The red on-air light on the front of a camera head needs a lens that people in front can see from a wide angle.

- It sits in a round-ended recess, 30.25 x 16.25 mm, in a drum of 63.5 mm radius. The long side follows the drum's curve.
- The recess has a flat floor 60.5 mm from the drum's axis. A round-ended opening in its middle, 20 x 7 mm, lets the lamp board's leads through.
- On that floor lies a round-ended lamp board, 26 x 12 x 1 mm, with red LEDs. Keep 2 mm free above it. The board has no screws and must not rattle.
- Single LEDs should not show as bright points.
- A lamp board must be replaceable, so the lens has to come out again undamaged.
- Indoor use, 150 a year.

To be seen from the side the light must stand out of the drum. The lens face is a curve of 66.2 mm radius about the drum's axis, 2.7 mm proud, with its edge rounded 0.8 mm.

Translucent PETG scatters the light within the wall, which is 2.5 mm thick over the middle. Seven shallow grooves across the face, 0.3 mm deep, spread it further. Toward the ends of the lens the curve thins the wall to 1.1 mm, so the board's designer is asked to keep the LEDs 2 mm from the board's ends. The wall over them is then at least 1.4 mm, even under a groove. The lens is printed and then polished.

The underside is hollowed 3.2 mm deep, which leaves 2.2 mm above the whole board. The hollow's walls stand straight, 0.25 mm clear of the board all round. Its roof is 12.5 mm across, which the printer bridges without support.

Walls that slope inward at 45 degrees, 0.05 mm above the board's upper edge, would keep it from lifting out, but have two drawbacks. Over the outer 2 mm of the board they would leave less than the 2 mm asked for, down to 0.05 mm at the edge. Nor would they clamp the board: one that is 0.1 mm thin would have 0.15 mm of play and could rattle.

A dab of neutral-cure silicone under each end of the board therefore holds it to the floor. The board is pressed down to a thin film, for which the hollow has 0.2 mm to spare, and the lens goes on while the silicone is soft, so that the board can still be shifted to fit the hollow. With the lens out, a gap of 2.1 mm round the board lets a blade in to lift it.
 A rim 1.75 mm wide remains for silicone, which holds the lens and still lets it be prised out.

The model, in CadQuery:

```python
"""Front tally lens. z = 0 is the floor of the recess, x runs along the lens; the drum's axis is parallel to y, at z = -60.5."""

import cadquery as cq

TALLY_LENGTH = 30
TALLY_WIDTH = 16
FRONT_TALLY_R = 66.2
PLAY = 0.25
FRONT_LAMP_R = 60.5
LAMP_BOARD = (26, 12, 1)
LAMP_ROOM = 3.2


def lamp_room():
    """Its straight wall leaves headroom over the whole lamp board, which silicone under its ends holds to the floor."""
    return (
        cq.Workplane("XY")
        .slot2D(LAMP_BOARD[0] + 2 * PLAY, LAMP_BOARD[1] + 2 * PLAY)
        .extrude(LAMP_ROOM)
    )


drum_axis = cq.Workplane("XZ", origin=(0, 0, -FRONT_LAMP_R))
drum = drum_axis.circle(FRONT_TALLY_R).extrude(TALLY_WIDTH, both=True)
flutes = (
    drum_axis
    .polarArray(FRONT_TALLY_R + 0.5, 81, 18, 7)
    .circle(0.8)
    .extrude(TALLY_WIDTH, both=True)
)

lens = (
    cq.Workplane("XY")
    .slot2D(TALLY_LENGTH, TALLY_WIDTH)
    .extrude(8)
    .intersect(drum)
    .faces(">Z")
    .edges()
    .fillet(0.8)
    .cut(flutes)
    .cut(lamp_room())
)

result = lens
```
